- Fixed stub axle on which a tow tug's driven wheel turns; a half-shaft of up to 30.4 mm passes through it.
- Datum: z = 0 on the frame plate's outer face, outward positive.
- Inboard: a 70 mm bore in the transaxle, starting at z = −12 or −15, fixes the line. A bearing stands at z = −26. The frame plate's hole is 72.5 mm.
- Six M12 screws on a 136 mm circle, through a 3 mm shim on the plate.
- Two tapered bearings, bore 80 mm, lie from z = 42 to 105.5, with a 0.5 mm shim outside them.
- A planet carrier seats at z = 106, with three M10 screws and three 12 mm dowels alternating on a 58 mm circle.
- Seals: 100 × 125 × 12 at z = 30 to 42; 30 × 42 × 7 round the half-shaft at the inboard end; an O-ring 67 × 2 in the 70 mm bore.
- Load: 8 kN at z = 130; 1,890 Nm from the carrier.
- 160 a year.

Everything sits on one axis, so the spindle is turned from heat-treated 42CrMo4 bar. Pilot, bearing seat and seal land are ground in one holding.

The pilot is 69.95 mm and ends at z = −25, 1 mm before the bearing. Its O-ring groove lies near the tip, so it seals in either housing. The bore is 32 mm, opened to 42 for the half-shaft's seal.

A 170 mm flange, 13 mm thick, takes the six screws. Next comes the 100 mm seal land, induction hardened because a lip runs on it, then the 80 mm seat. Each has a 4 mm relief at its shoulder for the grinding wheel.

Bending is mild: at the shoulder at z = 42, 8 kN × 88 mm gives about 15 MPa. Torque is the harder case. If the dowels carried it alone, 1,890 Nm would put 21.7 kN on each, or about 190 MPa of shear. They therefore sit 18 mm deep in holes of 19.

The spindle ends at z = 106, so the carrier stops on its end face and doesn't squeeze the rollers; the shim behind it is picked to set the bearings' play.

The part in CadQuery (millimetres):

```python
"""Spindle."""

from math import cos, radians, sin, tan
import cadquery as cq

PILOT_D = 70
SHAFT_WAY_D = 32
SHAFT_SEAL = (30, 42, 7)
AXLE_SHIM_T, BEARING_SHIM_T = 3, 0.5  # as drawn; the second is picked to the hub bearings' play
MOUNT_PCD, MOUNT_SCREWS, MOUNT_FLANGE_D = 136, 6, 170
PILOT_L = 25
B32016 = (80, 125, 29)
SPINDLE_FLANGE_T = 13
SEAL_LAND_D = 100
WHEEL_RELIEF = 4
SPINDLE_FLANGE_TOP = AXLE_SHIM_T + SPINDLE_FLANGE_T
HUB_BEARINGS_Z = (42, 76.5)
HUB_FACE_Z = HUB_BEARINGS_Z[1] + B32016[2] + BEARING_SHIM_T
CARRIER_R = 29


def polar(radius, angle):
    return radius * cos(radians(angle)), radius * sin(radians(angle))


def bolt_circle(pcd, count, start=0):
    return [polar(pcd / 2, start + 360 * k / count) for k in range(count)]


def chamfered(section):
    """The (radius, z) corners of a turned section given as (diameter, z); a third number chamfers that corner."""
    points, out = [cq.Vector(corner[0] / 2, corner[1]) for corner in section], []
    for k, (corner, here) in enumerate(zip(section, points)):
        if len(corner) > 2:
            out += [here + (other - here).normalized() * corner[2] for other in (points[k - 1], points[(k + 1) % len(points)])]
        else:
            out.append(here)
    return [(p.x, p.y) for p in out]


def turned(corners):
    return cq.Workplane("XZ").polyline(corners).close().revolve(360, (0, 0, 0), (0, 1, 0))


def drilled(diameter, spots, z, depth):
    """Blind holes down from a height, to a depth that ends in the drill's point."""
    point = diameter / 2 / tan(radians(59))
    drill = turned([(0, 0), (diameter / 2, 0), (diameter / 2, -depth), (0, -depth - point)]).val()
    return (
        cq.Workplane("XY", origin=(0, 0, z))
        .pushPoints(spots)
        .eachpoint(lambda loc: drill.moved(loc), useLocalCoordinates=True)
    )


PITCH = {3: 0.5, 4: 0.7, 5: 0.8, 6: 1, 8: 1.25, 10: 1.5, 12: 1.75, 16: 2}
CLEAR = {3: 3.4, 4: 4.5, 5: 5.5, 6: 6.6, 8: 9, 10: 11, 12: 13.5, 16: 17.5}


def drill_depth(size, depth):
    return depth + 3 * PITCH[size]


CARRIER_SCREWS, CARRIER_DOWELS = bolt_circle(2 * CARRIER_R, 3, 30), bolt_circle(2 * CARRIER_R, 3, 90)
PILOT_END = -PILOT_L
PILOT_GROOVE = PILOT_END + 1.6
O_GROOVES = {2: (2.7, 1.5), 3: (3.8, 2.5)}  # cord: width and depth, for a squeeze of 25 and 17%


def o_ring_groove(bore, play, z, cord=3):
    width, depth = O_GROOVES[cord]
    return [(bore - play, z), (bore - 2 * depth, z), (bore - 2 * depth, z + width), (bore - play, z + width)]


def relieved(diameter, shoulder):
    """The start of a ground seat, with a run-out for the wheel at its shoulder."""
    return [(diameter - 1, shoulder), (diameter - 1, shoulder + WHEEL_RELIEF), (diameter, shoulder + WHEEL_RELIEF)]


SPINDLE = [(SHAFT_WAY_D, PILOT_END + SHAFT_SEAL[2], 0.5), (SHAFT_SEAL[1], PILOT_END + SHAFT_SEAL[2]), (SHAFT_SEAL[1], PILOT_END, 0.5),
           (PILOT_D - 0.05, PILOT_END, 0.5), *o_ring_groove(PILOT_D, 0.05, PILOT_GROOVE, 2), (PILOT_D - 0.05, AXLE_SHIM_T), (MOUNT_FLANGE_D, AXLE_SHIM_T, 0.5),
           (MOUNT_FLANGE_D, SPINDLE_FLANGE_TOP, 1), *relieved(SEAL_LAND_D, SPINDLE_FLANGE_TOP), (SEAL_LAND_D, HUB_BEARINGS_Z[0], 1.5), *relieved(B32016[0], HUB_BEARINGS_Z[0]),
           (B32016[0], HUB_FACE_Z, 1), (SHAFT_WAY_D, HUB_FACE_Z, 0.5)]

# Blind threads at their major diameter, with the tapping drill's deeper hole.
spindle = (
    turned(chamfered(SPINDLE))
    .faces(">Z")
    .workplane(origin=(0, 0, HUB_FACE_Z))
    .pushPoints(bolt_circle(MOUNT_PCD, MOUNT_SCREWS))
    .hole(CLEAR[12])
    .pushPoints(CARRIER_SCREWS)
    .hole(10, 25)
    .cut(drilled(10 - PITCH[10], CARRIER_SCREWS, HUB_FACE_Z, drill_depth(10, 25)))
    .cut(drilled(12, CARRIER_DOWELS, HUB_FACE_Z, 19))
)

result = spindle
```
